- Sits on the tip of the innermost shaft in a robot's wrist and drives a cross shaft at right angles. Distances are measured back from the point where the axes meet.
- Mesh: straight mitre teeth, 15 on each gear, module 4.
- Shaft: 20 mm k6, ending at 23 mm, with a 6 x 6 x 20 mm key sunk 3.5 mm and centred at 35 mm. An M6 screw in the tip, with a washer 30 mm across, holds the gear.
- Behind: a ball bearing whose inner ring starts at 48 mm, with a 2.5 mm pack of shims, 20 x 28 mm, before it.
- Room: from 38 mm back, a larger gear surrounds it with a 47 mm bore. A circlip in that bore, from 46.25 to 48 mm, reaches in to about 20 mm from the axis.
- Torque 48 N m rated, 67 N m peak, at up to 2125 rpm in grease.
- It must come off the shaft when the shims are changed. 150 a year.

With a removable gear on a 20 mm shaft, the key is the tight spot. At 67 N m it carries 6.7 kN on 14 mm of straight flank, 2.5 mm high in the hub: about 190 MPa. A soft hub takes that, while a hardened keyway would invite cracks. So only the teeth of this 16MnCr5 gear are case-hardened.

The hub is 44 mm across, which leaves 1.5 mm all round inside the neighbour's bore. It ends at 45.5 mm, where the shims begin. That is 0.75 mm short of the circlip, so the pack must stay thicker than 1.75 mm. The front face is at 22 mm, 1 mm beyond the shaft's tip, so the washer presses on the gear and not on the shaft.

At the front, about 4.5 mm of steel remains between the keyway and the tooth roots. The keyway's corners have a 0.3 mm radius.

It is turned, the teeth are milled, the keyway broached, and the bore ground to H6 so that the gear runs true at 2125 rpm yet can be drawn off.

The model, in FreeCAD:

```python
"""Twist drive gear."""

import math
import FreeCAD as App
import Part
from FreeCAD import Vector


def polar(r, angle):
    return r * math.cos(math.radians(angle)), r * math.sin(math.radians(angle))


LEAD_IN = 0.8
PRESSURE_ANGLE = 20
MITRE_MODULE, MITRE_BACKLASH = 4, 0.1
SMALL_MITRE = (15, 22, 37)  # teeth, front, back
SMALL_KEY = (6, 6, 20, 3.5)  # width, height, length, sunk
TWIST_BEARING = (20, 47, 14)  # bore, d, width: 6204
TWIST_SHIM = (20, 28, 2.5)
MITRE_SHOULDER_D = 44
TWIST_SEAT = 48
KEYWAY_R = 0.3


def flank(teeth, module, r, backlash):
    """Half the angle that an involute tooth takes up at that radius, in degrees."""
    pitch, alpha = module * teeth / 2, math.radians(PRESSURE_ANGLE)
    roll = math.acos(min(1, pitch * math.cos(alpha) / r))
    return math.degrees((math.pi * module / 2 - backlash) / (2 * pitch) + math.tan(alpha) - alpha - math.tan(roll) + roll)


def mitre_gap(teeth):
    """One flank of a mitre gear's gap at the heel, from root to tip; the apex is the origin and the gap lies on +x."""
    cone, virtual = MITRE_MODULE * teeth / math.sqrt(2), teeth * math.sqrt(2)
    points = []
    for h in [MITRE_MODULE * h for h in (-1.25, -0.6, -0.2, 0.2, 0.6, 1.2)]:
        angle = (180 / virtual - flank(virtual, MITRE_MODULE, cone + h, MITRE_BACKLASH)) * math.sqrt(2)
        x, y = polar((cone + h) / math.sqrt(2), angle)
        points.append(Vector(x, y, (cone - h) / math.sqrt(2)))
    return points


def mitre_blank(teeth, front, back):
    """Front face, tip cone and back cone, as (radius, distance from the apex)."""
    pitch, rise = MITRE_MODULE * teeth / 2, MITRE_MODULE / math.sqrt(2)
    return [
        (front * (pitch + rise) / (pitch - rise), front),
        (pitch + rise, pitch - rise),
        (pitch + rise, pitch - rise + 1),
        (2 * pitch + 1 - back, back),
    ]


def turned(profile):
    """Corners (radius, height) revolved about the Z axis."""
    points = [Vector(r, 0, z) for r, z in profile]
    face = Part.Face(Part.makePolygon(points + points[:1]))
    return face.revolve(Vector(0, 0, 0), Vector(0, 0, 1), 360)


def mitre_teeth_gaps(teeth):
    flank_points = mitre_gap(teeth)
    heel = flank_points + [Vector(p.x, -p.y, p.z) for p in reversed(flank_points)]
    # The gap tapers to the apex, so its section is taken flat, square to the pitch cone
    heel = [p * (MITRE_MODULE * teeth / (p.x + p.z)) for p in heel]
    sections = [Part.makePolygon([p * share for p in heel + heel[:1]]) for share in (0.6, 1.06)]
    gap = Part.makeLoft(sections, True, True)
    return [gap.rotated(Vector(0, 0, 0), Vector(0, 0, 1), 360 * k / teeth) for k in range(teeth)]


teeth, front, back = SMALL_MITRE
bore = TWIST_BEARING[0]  # H6 on the k6 shaft
top = TWIST_SEAT - TWIST_SHIM[2]
shoulder_r = MITRE_SHOULDER_D / 2

outside = [
    *mitre_blank(teeth, front, back),
    (shoulder_r, back),
    (shoulder_r, top - LEAD_IN),
    (shoulder_r - LEAD_IN, top),
]
# The inside has a lead-in at both mouths
edge = 0.5
inside = [
    (bore / 2 + edge, front),
    (bore / 2, front + edge),
    (bore / 2, top - edge),
    (bore / 2 + edge, top),
]

gear = turned(outside + inside[::-1])
gear = gear.cut(mitre_teeth_gaps(teeth))

key_width, key_height, key_length, key_sunk = SMALL_KEY
keyway_top = bore / 2 - key_sunk + key_height + 0.3
keyway = Part.makeBox(keyway_top, key_width, top, Vector(0, -key_width / 2, 0))
corners = [e for e in keyway.Edges if e.BoundBox.ZLength > 1 and e.CenterOfMass.x > keyway_top - 0.01]
keyway = keyway.makeFillet(KEYWAY_R, corners)
gear = gear.cut(keyway)

result = gear
Part.show(result)
```
